One press on this button starts or stops a mopping robot, and two lamps below must show through it. Taking the floor of its closed well as zero, it moves in a 36.6 by 23.6 mm round-ended window at 10.1 to 10.6 mm, under a rim at 11.6 mm. Below the window the well is 37.8 by 23.6 mm; it narrows by 0.5° per side down to its floor, where the corner has a 0.5 mm round. The well's floor is 1.4 mm thick, with a central 5.9 mm hole and a 3 mm lamp hole 9.5 mm to either side, each inside a chimney 5.6 mm high. An 11 mm coil spring of 0.25 N/mm, 15.5 mm long when free, stands round the central chimney, and a switch plunger waits at −4.3 mm, closing after 0.5 mm and bottoming after 1.0 mm; splashes are common, and the yearly need is 100,000.

Light has to pass, so the cap is smoked polycarbonate, injection moulded with 1.4 mm walls. It is 36 by 23 mm at the foot and narrows upward by 1° per side, so that at least 0.3 mm stays free all round in the window, and its top stays 0.2 mm below the rim.

The roof's underside is 10 mm above the well's floor. The spring is thus squeezed by 5.5 mm and holds the cap up with 1.4 N.

A central stem passes through the chimney and ends flush with the underside of the well. A washer-head screw in it keeps the cap in, and its 2.2 mm head presses the switch. The head starts 0.74 mm above the plunger, so the switch closes after 1.24 mm. The skirt lands after 1.7 mm, nominally just before the switch would bottom at 1.74, so that a hard press goes into the housing; with only 0.04 mm between them, this has to be tested on moulded pieces.

CAD program (OpenSCAD, mm):

```openscad
/* Button. Smoked, so that the lamps glow through it. Its skirt lands on the well's floor before the switch bottoms;
the flange screw in its stem keeps it in the shell and presses the switch.
Heights are counted from the ground under the robot: the well's floor, zero in the brief, is at z = 48.4. */

$fn = 96;
EPS = 0.01;

THIN = 1.4;
THIN_ROUND = THIN / 2;
// degrees: walls; ribs, bosses and bores
DRAFT = 1;
FINE = 0.5;
BOSS_D = 5.5;
PILOT_D = 2.1;
BUTTON_L = 36;
BUTTON_W = 23;
BUTTON_TOP = 59.8;
STEM_Z = 47;
BUTTON_TRAVEL = 1.7;
BUTTON_STOP_Z = STEM_Z + THIN;
BUTTON_FOOT = BUTTON_STOP_Z + BUTTON_TRAVEL;  // its foot clears the rounded corner of the well
BUTTON_CHAMFER = 0.3;
TOP_CHAMFER = 0.6;
ROUND_STEPS = 12;

function lean(height, angle = DRAFT) = height * tan(angle);

// A drafted boss or cored hole: d across at its tip, wider at its root, which runs on by EPS.
module stud(d, root, tip, draft = FINE) {
    height = abs(tip - root) + EPS;
    translate([0, 0, tip])
        rotate([root < tip ? 180 : 0, 0, 0])
            cylinder(h = height, r1 = d / 2, r2 = d / 2 + lean(height, draft));
}

// A slot-shaped solid whose ends are turned from a profile of [radius, z] points.
module slot(profile) {
    hull()
        for (side = [-1, 1])
            translate([side * (BUTTON_L - BUTTON_W) / 2, 0, 0])
                rotate_extrude()
                    polygon(profile);
}

module button_body() {
    foot_r = BUTTON_W / 2;
    top_r = foot_r - lean(BUTTON_TOP - BUTTON_FOOT);
    slot([
        [0, BUTTON_FOOT],
        [foot_r - BUTTON_CHAMFER, BUTTON_FOOT],
        [foot_r - BUTTON_CHAMFER * sin(DRAFT), BUTTON_FOOT + BUTTON_CHAMFER * cos(DRAFT)],
        [top_r + TOP_CHAMFER * sin(DRAFT), BUTTON_TOP - TOP_CHAMFER * cos(DRAFT)],
        [top_r - TOP_CHAMFER, BUTTON_TOP],
        [0, BUTTON_TOP]
    ]);
}

module button_room() {
    foot_r = BUTTON_W / 2 - THIN;
    round_z = BUTTON_TOP - THIN - THIN_ROUND;
    round_x = foot_r - lean(round_z - BUTTON_FOOT) - THIN_ROUND / cos(DRAFT);
    slot(concat(
        [[0, BUTTON_FOOT - EPS], [foot_r + lean(EPS), BUTTON_FOOT - EPS]],
        [for (i = [0 : ROUND_STEPS])
            let (a = DRAFT + (90 - DRAFT) * i / ROUND_STEPS)
            [round_x + THIN_ROUND * cos(a), round_z + THIN_ROUND * sin(a)]],
        [[0, round_z + THIN_ROUND]]
    ));
}

module button() {
    difference() {
        union() {
            difference() {
                button_body();
                button_room();
            }
            stud(BOSS_D, BUTTON_TOP - THIN, STEM_Z);
        }
        stud(PILOT_D, STEM_Z, BUTTON_TOP - THIN);
    }
}

button();
```
